A cart wheel is held on its axle by a hairpin clip in a round recess. We need the cover for that recess. It must go on by hand pressure, hold while the cart is rolled, and come off when the clip has to be reached. Measure from the wheel's flat outer face, on the axle's line.

- The recess has a radius of 45.8 mm at the face. It narrows to 45.4 mm at 7 mm depth, opens to 46 mm at 7.6 mm, and is 12 mm deep.
- The face round it is flat out to a radius of 66 mm.
- The axle ends 3 mm below the face. The clip lies deeper and reaches 23 mm from the axis.
- The wheel is polypropylene. Sun, frost and knocks are to be expected.
- Quantity: 120,000 a year.

The narrow ring at 7 mm depth is there to snap behind, so cap and catches can be one polypropylene moulding. It has to be a UV-stabilised impact copolymer: plain polypropylene cracks in the sun and turns brittle in frost. A full skirt would be too stiff to spring in; I keep four prongs of it, 11 mm long and about 1.5 mm thick.

Their barbs reach a radius of 45.9 mm and have to pass 45.4 mm, so each prong bends by 0.5 mm. At about 8 mm from its root that is a strain of 1.5 × 1.6 × 0.5 / 8² = 2%, which polypropylene stands repeatedly. The barb's leading side is ramped at about 18 degrees and its back at 45, so the cap goes on more easily than it comes off, but the barbs do let go. The forces are to be tested.

The disc is 118 mm across and overlaps the recess by 13 mm, except at one notch. It is domed to 6 mm, which stiffens the 2 mm wall.

The prongs' sides are parallel, so two slides can form the undercuts behind the barbs and draw straight out.

The notch is there to lift the cap off: a plain rim would lie flat on the wheel all round, with no gap for a blade. It is 12 mm wide, midway between two prongs on a side to which a slide draws, so that the slide can form it too. There the rim is cut back to 54 mm from the axis, where the dome is 2 mm thick, and the underside is hollowed 1 mm deep from that edge in to 48 mm. That leaves 1 mm of wall at the edge and lets in the tip of a 0.8 mm screwdriver. Between the hollow and the recess, 2 mm of the disc still lies on the wheel.

The model, in FreeCAD:

```python
"""Hubcap."""

import math
import FreeCAD as App
import Part
from FreeCAD import Vector

RECESS_R = 46
HUBCAP_R = 59
SNAP_DEPTH, SNAP_RAMP, PRONG_L, PRONG_W, PRONG_X = 7, 0.6, 11, 10, 32  # the hubcap's four prongs catch so deep in the wheel
NOTCH_W, NOTCH_EDGE, NOTCH_END, NOTCH_H = 12, 54, 48, 1  # a blade goes in here to lift the cap off

skirt, barb = RECESS_R - 0.8, SNAP_DEPTH + SNAP_RAMP


def dome_mid(z, r, z_end):
    """Middle of the arc that leaves (0, z) level and ends at (r, z_end)."""
    drop = z - z_end
    radius = (r**2 + drop**2) / (2 * drop)
    half = math.atan2(drop, r)
    return Vector(radius * math.sin(half), 0, z - radius * (1 - math.cos(half)))


outline = Part.makePolygon([
    Vector(HUBCAP_R, 0, 1.2),
    Vector(HUBCAP_R, 0, 0),
    Vector(skirt, 0, 0),
    Vector(skirt, 0, 0.1 - SNAP_DEPTH),
    Vector(skirt + 0.7, 0, -barb),  # barb, ramped both ways
    Vector(skirt + 0.7, 0, -barb - 0.7),
    Vector(skirt - 0.2, 0, -PRONG_L),
    Vector(skirt - 1.4, 0, -PRONG_L),
    Vector(skirt - 1.6, 0, 1.4),
])
outside = Part.Arc(Vector(0, 0, 6), dome_mid(6, HUBCAP_R, 1.2), Vector(HUBCAP_R, 0, 1.2)).toShape()
inside = Part.Arc(Vector(skirt - 1.6, 0, 1.4), dome_mid(4, skirt - 1.6, 1.4), Vector(0, 0, 4)).toShape()
axis = Part.makeLine(Vector(0, 0, 4), Vector(0, 0, 6))
profile = Part.Face(Part.Wire([outside] + outline.Edges + [inside, axis]))
cap = profile.revolve(Vector(0, 0, 0), Vector(0, 0, 1), 360)

# only the prongs are left of the skirt
prongs = [
    Part.makeBox(PRONG_W, 2 * RECESS_R, PRONG_L, Vector(x - PRONG_W / 2, -RECESS_R, -PRONG_L))
    for x in (-PRONG_X, PRONG_X)
]
waste = Part.makeCylinder(RECESS_R + 1, PRONG_L, Vector(0, 0, -PRONG_L))
for prong in prongs:
    waste = waste.cut(prong)

# notch in the rim, open to the side to which a slide draws
rim_cut = Part.makeBox(NOTCH_W, 2 * (HUBCAP_R - NOTCH_EDGE), 7, Vector(-NOTCH_W / 2, NOTCH_EDGE, -1))
hollow = Part.makeBox(NOTCH_W, 2 * (HUBCAP_R - NOTCH_END), 1 + NOTCH_H, Vector(-NOTCH_W / 2, NOTCH_END, -1))

result = cap.cut(waste).cut(rim_cut).cut(hollow).removeSplitter()
Part.show(result)
```
